A robot's cables rise through the middle of its swivel reducer, which is full of grease. This part keeps the two apart. It stands still while the turret turns round it at up to 130°/s. We need 200 a year.

Heights are from the reducer's lower face, in mm:
- Reducer: bore 126, with four M6 threads on a 143 circle in its lower face. Below it, 190 across is free.
- A gear with a 126 bore spins round the part from height 92 up to 177, at some 750 rpm, and mustn't touch it.
- A lip seal for a 120 shaft, in the turret, runs at heights 180 to 193.
- The turret's opening above that is 123 across and ends at 199. The part must stand a little proud of it.
- A plastic cable liner, 109.4 outside, hangs inside by its collar.

The part is a shaft for a seal and a pipe for cables, so it is turned from C45. The seal's lip rubs at only 0.14 m/s (22 rpm on 120 mm), so I leave the steel unhardened.

The bore is 110, which gives the liner 0.6 of play and leaves a 5 mm wall under the seal. The outside is 120 nearly all the way, 3 mm clear of the spinning gear. Only the lowest 24 mm are thicker, at 125.96, to centre the tube in the reducer. A 3 mm O-ring in a groove there has 2.35 of room, so it is squeezed by 22 % and shuts the lower end.

A flange of 158 × 10 takes four M6 screws from below, so the tube can be pushed up from underneath. It is 203 long above the flange and ends 4 mm over the turret, where the liner's collar rests on it.

The seal's lip looks down, toward the grease, so the tube meets it head-on. A plain 1 mm chamfer would narrow the end only to 118, which can fold the lip over and let grease out. So the upper end has a cone from 114 to 120, at 25° to the axis and 6.4 long. It runs out at height 196.6, still above the seal, and leaves a flat ring 1 mm wide for the liner's collar.

CAD program (FreeCAD, mm):

```python
"""Swivel tube."""

import math
import FreeCAD as App
import Part
from FreeCAD import Vector

LEAD_IN = 1
LAND_START, LAND_ANGLE = {45: 41.5, 60: 56, 75: 70.5, 85: 80, 120: 114}, 25      # the cone that takes a land in against its seal's lip, DIN 3760: its small diameter, and its angle
SLIP = 0.04                      # off the diameter of a spigot or shank that slides in
CLEARANCE = {3: 3.4, 4: 4.5, 5: 5.5, 6: 6.6, 8: 9, 10: 11, 12: 13.5, 16: 17.5, 20: 23}


def polar(radius, angle):
    return (radius * math.cos(math.radians(angle)), radius * math.sin(math.radians(angle)))


def bolt_circle(diameter, count, start=0):
    return [polar(diameter / 2, start + 360 * k / count) for k in range(count)]


def revolved(points):
    """A solid of revolution about Z from (radius, z) points."""
    outline = Part.makePolygon([Vector(r, 0, z) for r, z in points + points[:1]])
    return Part.Face(outline).revolve(Vector(0, 0, 0), Vector(0, 0, 1), 360)


def land_cone(d):
    """The drop and the length of the cone on a seal's land of that diameter."""
    drop = (d - LAND_START[round(d)]) / 2
    return drop, drop / math.tan(math.radians(LAND_ANGLE))


SWIVEL_RV_BORE = 126
SWIVEL_FACE = 255
SWIVEL_SEAL = (120, 140, 13)
GEAR_CASE_TOP = 454

O_RING_DEPTH = 2.35
O_RING_WIDTH = 4.15
TUBE_BOLTS = bolt_circle(143, 4, 45)
TUBE_FLANGE, TUBE_GROOVE = 10, 12
SWIVEL_TUBE_TOP = GEAR_CASE_TOP + 4 - SWIVEL_FACE

flange_r = 158 / 2
spigot_r = (SWIVEL_RV_BORE - SLIP) / 2
groove_r = SWIVEL_RV_BORE / 2 - O_RING_DEPTH
land_r = SWIVEL_SEAL[0] / 2
inside_r = 110 / 2
cone_drop, cone_length = land_cone(SWIVEL_SEAL[0])

tube = revolved([
    # flange
    (flange_r - LEAD_IN, -TUBE_FLANGE),
    (flange_r, -TUBE_FLANGE + LEAD_IN),
    (flange_r, -LEAD_IN),
    (flange_r - LEAD_IN, 0),
    # spigot and its O-ring groove
    (spigot_r, 0),
    (spigot_r, TUBE_GROOVE),
    (groove_r, TUBE_GROOVE),
    (groove_r, TUBE_GROOVE + O_RING_WIDTH),
    (spigot_r, TUBE_GROOVE + O_RING_WIDTH),
    (spigot_r, 24 - LEAD_IN),
    (spigot_r - LEAD_IN, 24),
    # seal's land
    (land_r, 24),
    (land_r, SWIVEL_TUBE_TOP - cone_length),
    (land_r - cone_drop, SWIVEL_TUBE_TOP),
    # bore
    (inside_r + LEAD_IN, SWIVEL_TUBE_TOP),
    (inside_r, SWIVEL_TUBE_TOP - LEAD_IN),
    (inside_r, -TUBE_FLANGE + LEAD_IN),
    (inside_r + LEAD_IN, -TUBE_FLANGE),
])

# flange holes
holes = [Part.makeCylinder(CLEARANCE[6] / 2, TUBE_FLANGE + 2, Vector(x, y, -TUBE_FLANGE - 1)) for x, y in TUBE_BOLTS]

result = tube.cut(holes)
Part.show(result)
```
